Two uprights in a cabinet stand 27 mm apart and need to act as one. The first is an 18 mm plywood partition that carries drawer slides. The second is an ash post 75 mm deep.

Datum: y back from the cabinet's front, z up from its underside.
- Partition: front edge at y = 20, z = 18 to 404.
- Post: y = 20 to 95, z = 18 to 618.
- A loose shelf starts at y = 100 and must lift out freely.
- With two loaded drawers open, the slides press the partition's front edge down with about 350 N.
- The space is behind a door, in humid air.

Each cabinet has two such pairs, so 1,000 a year.

A continuous filler ties the uprights along the partition's whole height and closes the gap at the front. Behind it a recess 27 mm wide and 35 mm deep, from y = 60 to the post's rear edge at y = 95, stays open to the rear and can collect dirt. The filler is solid ash, 27 mm thick to fill the gap, 386 mm long and 40 mm deep, flush with both front edges at y = 20.

Its grain runs upright like the post's, so both faces are long grain and glue well. Each glue face is 40 x 386 mm, and 350 N over that is 0.02 MPa, so it needs no screws. The rear face is at y = 60, 40 mm clear of the shelf. Sawing from planed strip gives flat glue faces with no further work.

The part in FreeCAD (millimetres):

```python
"""Packer. It ties an outer partition to its post."""

import FreeCAD as App
import Part
from FreeCAD import Vector

T = 18  # case plywood, rails and frames
PARTITION_Y = T + 2
PACKER_T = 27
PACKER_D = 40
OUTER_TOP = 404

result = Part.makeBox(
    PACKER_T, PACKER_D, OUTER_TOP - T, Vector(-PACKER_T / 2, PARTITION_Y, T)
)
Part.show(result)
```
